A folding handle is hinged on the thin side walls of a floor machine. This part backs up one wall from inside.

- Wall: 2 mm steel. Datum: the handle's pivot axis; x runs rearward, z up.
- Pivot: an M10 bolt from outside, which reaches 11.5 mm past the wall's inner face.
- A 10 mm locking pin fixes the handle at 30 or 90 degrees above level, 74 mm from the pivot. Its tip, with a sprung ball, reaches 20.5 mm past the wall's inner face. It passes through the handle's tube, whose middle is 22 mm outside that face.
- The underside of the cabinet's top is 86 mm above the pivot.
- Load: 300 N at the grip, 800 mm from the pivot, shared by two sides.
- It must stay in place when the bolt is out.
- Dry inside, with some condensation.
- 120 a year, two per machine.

Leaning on the grip gives 120 N m at each side. At 74 mm, the locking pin pushes with 1,620 N. On the 2 mm wall alone that would be a mean of 81 MPa in a hole that is used every day, and many times that at its edges as the pin tips, so it would soon wear oval. With 12 mm of steel behind it, the mean pressure on the plate is 13.5 MPa. But the tube loads the pin 22 mm outside the plate, 28 mm from the plate's middle, so the pin also tips in its hole. At the mouth it can press with 13.5 x (1 + 6 x 28 / 12), about 200 MPa. That is still under the 235 MPa at which S235 yields, but under a load that comes and goes, a pin's hole is usually allowed only a quarter of the steel's tensile strength, 90 MPa for S235. So the plate as drawn misses: the mouth will wear oval. It must be made of 42CrMo4, quenched and tempered to a tensile strength of at least 900 MPa, which allows 225 MPa. Its holes must then be drilled, as a laser hardens their edges, and it must be baked after plating to drive out hydrogen. The mouth will still wear first, so look at it at each service.

Twelve millimetres also give the M10 bolt a full thread, so no nut is needed inside, and the pin's ball still comes out behind the plate.

As drawn, I laser cut it from S235 and zinc plate it; the steel must change as said above. The outline is a five-sided plate that takes in the pivot and both pin holes, and ends 0.5 mm under the cabinet's top. The pin holes are 10.3 mm, so the pin goes in by hand.

Two M6 threads low on the plate take screws through the wall. They hold it when the bolt is out, and the broad flat face can be bonded to the wall.

The model, in CadQuery:

```python
"""Handle plate, drawn flat: x runs rearward, y is up, and z goes through its thickness.

The origin is on the floor under the machine's wheel axle; the pivot is at HANDLE_PIVOT.
"""

from math import cos, radians, sin
import cadquery as cq


def polar(r, angle, about=(0, 0)):
    return (about[0] + r * cos(radians(angle)), about[1] + r * sin(radians(angle)))


HANDLE_ANGLE = 30
HANDLE_PIVOT = (36, 672)
PIN_RADIUS = 74
PIN_HOLE = 10.3
PIN_HOLES = [polar(PIN_RADIUS, a, HANDLE_PIVOT) for a in (HANDLE_ANGLE, 90)]
HANDLE_SCREWS = [(81, 631), (24, 627)]
HANDLE_PLATE, HANDLE_PLATE_T = [(12, 608), (96, 614), (122, 720), (50, 757.5), (12, 757.5)], 12


def bore(d, z0, z1, at=((0, 0),)):
    return cq.Workplane("XY", origin=(0, 0, z0)).pushPoints(at).circle(d / 2).extrude(z1 - z0)


result = (
    cq.Workplane("XY")
    .polyline(HANDLE_PLATE)
    .close()
    .extrude(HANDLE_PLATE_T)
    .edges("|Z")
    .fillet(10)
    .cut(bore(10, 0, HANDLE_PLATE_T, [HANDLE_PIVOT]))  # M10
    .cut(bore(6, 0, HANDLE_PLATE_T, HANDLE_SCREWS))  # M6
    .cut(bore(PIN_HOLE, 0, HANDLE_PLATE_T, PIN_HOLES))
)
```
